In a pool robot a level axle has to turn an upright spindle beside it, and one gear bridges the two. Heights are in mm below the point where the axle's axis crosses this gear's upright axis.

- Driven by a mitre gear: 20 teeth, module 1.25 at a pitch radius of 12.5, face from 8.3 to 13.8 from the crossing point.
- Drives a pinion: 18 teeth, module 1.25, 20° pressure angle, axis 33.75 away, teeth from 25 to 32 below. The pinion must turn twice as fast.
- Runs on a fixed steel pin, 6 in diameter, between a head at 7.7 and a seat at 32.7.
- 30 rpm. Torque up to 0.25 N m if the spindle jams.
- Dry but damp air, no relubrication, 0 to 54 °C.
- Quantity: 20,000 a year.

Centre distance and ratio settle the spur teeth: 2 x 33.75 / 1.25 − 18 = 36, twice the pinion. A mitre drive means 20 teeth above. I make both sets in one piece, since separate gears would need a key between them.

Acetal runs on steel without grease and moulds accurately. In a jam the mitre teeth carry 250 / 10.8 = 23 N, which bends them at about 10 MPa, well within acetal's strength.

The small teeth point up and the large ring lies below, so one mould half forms both sets and they run true to each other. The underside is cored out to keep the walls even; thick places would shrink and distort the teeth. The spur face is 6 mm, inside the pinion's 7 mm. The bore is 6.2 mm and parallel over its middle 7 mm, opening slightly toward both ends for the core pins. The gear is 24.2 mm long, which leaves 0.8 mm of float on the pin.

CAD program (build123d, mm):

```python
"""Idler gear."""

import functools
import math
from build123d import *

AXLE_Z = 89
SHAFT_D = 6
PLAY = 0.1
LAND = 7
MODULE = 1.25
IDLER_Z = 36
BEVEL_Z = 20
BACKLASH = 0.25
BEVEL_TOE = 8.3
BEVEL_HEEL = 13.8
BEVEL_R = 13.2
IDLER_FOOT = 56.5


def tan(degrees):
    return math.tan(math.radians(degrees))


def rounded(corners, plane=Plane.XY):
    """A closed wire through corners (u, v) or (u, v, radius)."""
    points, runs, edges = [Vector(*c[:2]) for c in corners], [], []
    for k, (p, c) in enumerate(zip(points, corners)):
        run = [p]
        if len(c) > 2 and c[2]:
            a, b = (points[k - 1] - p).normalized(), (points[(k + 1) % len(points)] - p).normalized()
            half = math.radians(a.get_angle(b)) / 2
            run = [p + a * (c[2] / math.tan(half)), p + (a + b).normalized() * (c[2] / math.sin(half) - c[2]), p + b * (c[2] / math.tan(half))]
        runs.append([plane.from_local_coords(q) for q in run])
    for run, following in zip(runs, runs[1:] + runs[:1]):
        if len(run) == 3:
            edges.append(Edge.make_three_point_arc(*run))
        edges.append(Edge.make_line(run[-1], following[0]))
    return Wire(edges)


def outline(corners, plane=Plane.XY):
    return Face(rounded(corners, plane))


def tapered(section, way, draft):
    """A prism that narrows along its way by the draft angle."""
    prism, neutral = Solid.extrude(section, way), Plane(section.center(), z_dir=way)
    return prism.draft([face for face in prism.faces() if abs(face.normal_at().dot(neutral.z_dir)) < 0.5], neutral, draft) if draft else prism


def moulded_bore(section, low, high, land=LAND):
    """A bore that is parallel over a land in its middle, and opens toward both ends with the draft of its pins."""
    middle, flare = (low + high) / 2, (high - low - land) / 2
    mouths = [tapered(section.translate((0, 0, middle + way * land / 2)), (0, 0, way * flare), -20 if flare < 1 else -0.6) for way in (-1, 1)]
    return [Solid.extrude(section.translate((0, 0, middle - land / 2)), (0, 0, land)), *mouths]


def post(at, d, start, end, draft=0, plane=Plane.XY):
    """A round boss or hole that has the diameter d at start, and narrows toward end."""
    base, height = Plane(plane.from_local_coords((*at[:2], start)), plane.x_dir, plane.z_dir * math.copysign(1, end - start)), abs(end - start)
    return Solid.make_cone(d / 2, d / 2 - tan(draft) * height, height, base) if draft else Solid.make_cylinder(d / 2, height, base)


def half_section(points):
    """What is revolved about z: corners (r, z)."""
    return outline(points, Plane.XZ)


def polar(radius, degrees, z=0):
    return Vector(radius * math.cos(math.radians(degrees)), radius * math.sin(math.radians(degrees)), z)


def largest(shape):
    return max(shape.solids(), key=lambda s: s.volume)


def tooth_half_angle(teeth, radius):
    """Half the angle that an involute tooth of 20 degrees fills at that radius."""
    pitch = MODULE * teeth / 2
    involute = lambda a: math.tan(a) - a
    pressure = math.acos(min(pitch * math.cos(math.radians(20)) / radius, 1))
    return math.degrees((math.pi * MODULE - BACKLASH) / 4 / pitch + involute(math.radians(20)) - involute(pressure))


def toothed(teeth, flank, z):
    """A wheel's outline from a flank's (radius, half angle) at root, base, pitch and tip; one tooth lies on +x."""
    edges = []
    for k in range(teeth):
        a = 360 * k / teeth
        rise, fall = [polar(r, a - h, z) for r, h in flank], [polar(r, a + h, z) for r, h in flank[::-1]]
        edges += [Edge.make_line(*rise[:2]), Edge.make_three_point_arc(*rise[1:]), Edge.make_line(rise[-1], fall[0]), Edge.make_three_point_arc(*fall[:3]), Edge.make_line(*fall[2:])]
        edges.append(Edge.make_line(fall[-1], polar(flank[0][0], a + 360 / teeth - flank[0][1], z)))
    return Face(Wire(edges))


def flank(teeth):
    pitch = MODULE * teeth / 2
    base = max(pitch * math.cos(math.radians(20)), pitch - 0.9 * MODULE)
    foot = tooth_half_angle(teeth, base)
    return [(pitch - 1.25 * MODULE, foot + math.degrees(0.25 / pitch)), (base, foot)] + [(r, tooth_half_angle(teeth, r)) for r in (pitch, pitch + MODULE)]


def spur_outline(teeth, z):
    return toothed(teeth, flank(teeth), z)


@functools.cache
def bevel_teeth():
    """Mitre teeth that point to the apex at the origin, and lie below it."""
    virtual = BEVEL_Z * math.sqrt(2)
    cone = MODULE * virtual / 2
    rays = [(tan(45 + math.degrees(math.atan((r - cone) / cone))), half * math.sqrt(2)) for r, half in flank(virtual)]
    teeth = Solid.make_loft([toothed(BEVEL_Z, [(h * slope, half) for slope, half in rays], -h).outer_wire() for h in (BEVEL_HEEL, BEVEL_TOE)], ruled=True)
    return largest(teeth & post((0, 0), 2 * BEVEL_R, 0, -20))


def bevel_coring(bottom):
    """Keeps the walls under the mitre teeth even."""
    return half_section([(5, -BEVEL_TOE - 2.4), (6.2, -BEVEL_TOE - 2.4), (9.2, -BEVEL_HEEL), (10.9, -BEVEL_HEEL - 2.2), (11.3, bottom), (4.7, bottom)])


@functools.cache
def make_idler_gear():
    """Mitre teeth above, spur teeth below; the origin is the apex."""
    foot = IDLER_FOOT - AXLE_Z
    low, high, rim = foot + 1, foot + 7, MODULE * (IDLER_Z / 2 - 1.25) - 2.2
    with BuildPart() as gear:
        add(bevel_teeth())
        extrude(spur_outline(IDLER_Z, low), high - low, dir=(0, 0, 1))
        add([post((0, 0), 2 * BEVEL_R + 0.4, -BEVEL_HEEL, high, -1), post((0, 0), 12, low, foot)])
        revolve(bevel_coring(foot - 1), Axis.Z, mode=Mode.SUBTRACT)
        revolve(half_section([(10, high - 2.4), (rim, high - 2.4), (rim + 0.2, foot), (10, foot)]), Axis.Z, mode=Mode.SUBTRACT)
        add(moulded_bore(Face(Wire.make_circle(SHAFT_D / 2 + PLAY)), foot, -BEVEL_TOE), mode=Mode.SUBTRACT)
    return gear.part


result = make_idler_gear()
```
